- The piece that the user holds when plugging a stove's fuel line into the pump. It swivels on the line's end tube and carries a wire catch.
- Datum: hose-side face, x = 0, and the end tube's axis; the pump is towards -x.
- End tube: 5.95 mm journal, 14.8 mm long, between a ferrule 8.4 mm across on the hose side and a flange 7 mm across and 1.5 mm thick. When fuel pressure pushes the tube back, the flange must not stand out towards the pump.
- Catch: 2.5 mm wire, pivot axis square to the tube at x = -4.6 and 5 mm to one side. It swings at least 120°. A 6 mm washer and a pinched tip hold one end, a bend the other; the straight between them is about 16 mm.
- Load: 13 N, from 4 bar on the spigot.
- Rain and petrol.
- 50,000 a year.

A long groove for the pivot would be slow to drill so close to the tube's bore. As part of an extruded section it costs nothing, so the block is sawn from an aluminium 6063-T6 extrusion and then only bored for the end tube.

The groove is 2.7 mm wide for the 2.5 mm wire. It opens to the side through a 2 mm neck, which the wire cannot pass, and 0.65 mm of wall is left towards the bore.

The block measures 16 x 13 x 16 mm, enough to grip, and as high as the catch's straight. Its 6 mm bore runs on the 5.95 mm journal. A recess, 7.2 mm wide and 1.5 mm deep, takes the flange flush once pressure pushes it home. That leaves 14.5 mm of block on a 14.8 mm journal, so it swivels with 0.3 mm of end play.

The model, in CadQuery:

```python
"""Connector block."""

from math import sqrt
import cadquery as cq

JOURNAL_D = 6
FLANGE_L = 1.5
BLOCK_L, BLOCK_W, BLOCK_H, BLOCK_R = 16, 13, 16, 0.5
RECESS_D = 7.2  # for the end tube's flange
PIVOT_X, PIVOT_Y, GROOVE_D, GROOVE_NECK, GROOVE_MOUTH = -4.6, -5, 2.7, 2, 3.2


def groove():
    """The open groove that the catch arm turns in."""
    side, neck = -BLOCK_W / 2 - PIVOT_Y, -sqrt(GROOVE_D**2 - GROOVE_NECK**2) / 2
    pivot = cq.Workplane("XY", origin=(PIVOT_X, PIVOT_Y, 0))
    mouth = (
        pivot.polyline([(-GROOVE_MOUTH / 2, side), (GROOVE_MOUTH / 2, side), (GROOVE_NECK / 2, neck), (-GROOVE_NECK / 2, neck)])
        .close()
        .extrude(BLOCK_H / 2, both=True)
    )
    return pivot.circle(GROOVE_D / 2).extrude(BLOCK_H / 2, both=True).union(mouth)


block = (
    cq.Workplane("XY", origin=(-BLOCK_L / 2, 0, 0))
    .box(BLOCK_L, BLOCK_W, BLOCK_H)
    .edges("|Z")
    .fillet(BLOCK_R)
    .cut(groove())
    .faces("<X")
    .workplane(origin=(-BLOCK_L, 0, 0))
    .cboreHole(JOURNAL_D, RECESS_D, FLANGE_L)
)

result = block
```
